Each of two chain wheels at the top of a lift mast turns on its own fixed axle. The chain loads the wheel with 17 kN, always downward. 300 axles a year.

x counts outward from the mast's middle.
- Inner support: a steel head with its face at x = 63 and a 30 mm bore that runs on inward. An M8 set screw enters this bore from the side at x = 48.
- The wheel's middle is at x = 142. Its two ball bearings have 30 mm bores, and their middles are 29.5 mm either side. With loose spacers between the bearings and between them and the head, the stack ends at x = 181.
- Outer support: an upright's web from x = 218 to 233, bored 35 mm. A roller runs over the web's outer face, so nothing may reach it.

The axle goes in from outside and must come out again for service. It may not wander.

The axle is stepped: 30 mm through head and bearings, 35 mm in the web. It slides in from outside, and its shoulder at x = 181.1 holds bearings and spacers toward the head with 0.1 mm of play. The set screw sits in a groove 9 mm wide and 1.5 mm deep, which stops it from wandering.

It enters the head by 32 mm and ends at x = 228, 5 mm short of the roller's track, so it is 197 mm long. An M8 thread in the outer end takes a puller.

With the supports in the middle of each seat, the inner one carries 7.8 kN, and the moment at the first bearing is 7.8 × 65.5 = 510 N m. On 30 mm that is 193 MPa, which C45 stands. The groove lies inside the head, where the moment is small.

All steps are round, so it is turned from bar against the tailstock and blackened.

The model, in FreeCAD:

```python
"""Sheave axle. z runs outward along it from its inner end, which lies at x = 31."""

import FreeCAD as App
import Part
from FreeCAD import Vector

INNER_X = 233  # back of the inner channel
HEAD = (126, 80)
CHAIN_X = 142
LOOM_D = 16  # a corrugated conduit, stretched a little; its cable lies loose in it
LOOM_OFFSET = 30  # from a chain to the looms on either side of it
AXLE_D = (30, 35)  # in the sheave and the column's head, and in the upright
AXLE_RECESS = 5  # of its end, behind the track of the top roller
AXLE_GROOVE = (48, 9, 1.5)  # for its set screw: x, width, depth
PITCH = {3: 0.5, 4: 0.7, 5: 0.8, 6: 1, 8: 1.25, 10: 1.5, 12: 1.75, 16: 2}


def span(centre, size):
    return centre - size / 2, centre + size / 2


def turned(profile):
    """Revolves corners (diameter, z) about the z axis."""
    points = [Vector(d / 2, 0, z) for d, z in profile]
    face = Part.Face(Part.makePolygon(points + points[:1]))
    return face.revolve(Vector(0, 0, 0), Vector(0, 0, 1), 360)


def drill(shape, z, d, depth):
    """A hole on the z axis, down into the face at z."""
    return shape.cut(Part.makeCylinder(d / 2, depth, Vector(0, 0, z - depth)))


def tap(shape, z, size, depth):
    """A blind tapped hole; the tap drill goes two pitches deeper."""
    shape = drill(shape, z, size, depth)
    return drill(shape, z, size - PITCH[size], depth + 2 * PITCH[size])


SHEAVE_W = 2 * LOOM_OFFSET + LOOM_D + 6
AXLE_X = (HEAD[0] / 2 - 32, INNER_X - AXLE_RECESS)

(d, big), (x, w, depth) = [size - 0.02 for size in AXLE_D], AXLE_GROOVE
(near, far), root = span(x - AXLE_X[0], w), AXLE_D[0] - 2 * depth
shoulder, length = CHAIN_X + SHEAVE_W / 2 - 2 + 0.1 - AXLE_X[0], AXLE_X[1] - AXLE_X[0]

# its shoulder holds bearings and spacers to the column's head, and a set screw in its groove holds it there
axle = turned([
    (0, 0), (d - 2, 0), (d, 1),
    (d, near), (root, near), (root, far), (d, far),
    (d, shoulder), (big - 1, shoulder), (big, shoulder + 0.5),
    (big, length - 0.5), (big - 1, length), (0, length),
])
axle = tap(axle, length, 8, 16)  # for drawing it out

result = axle
Part.show(result)
```
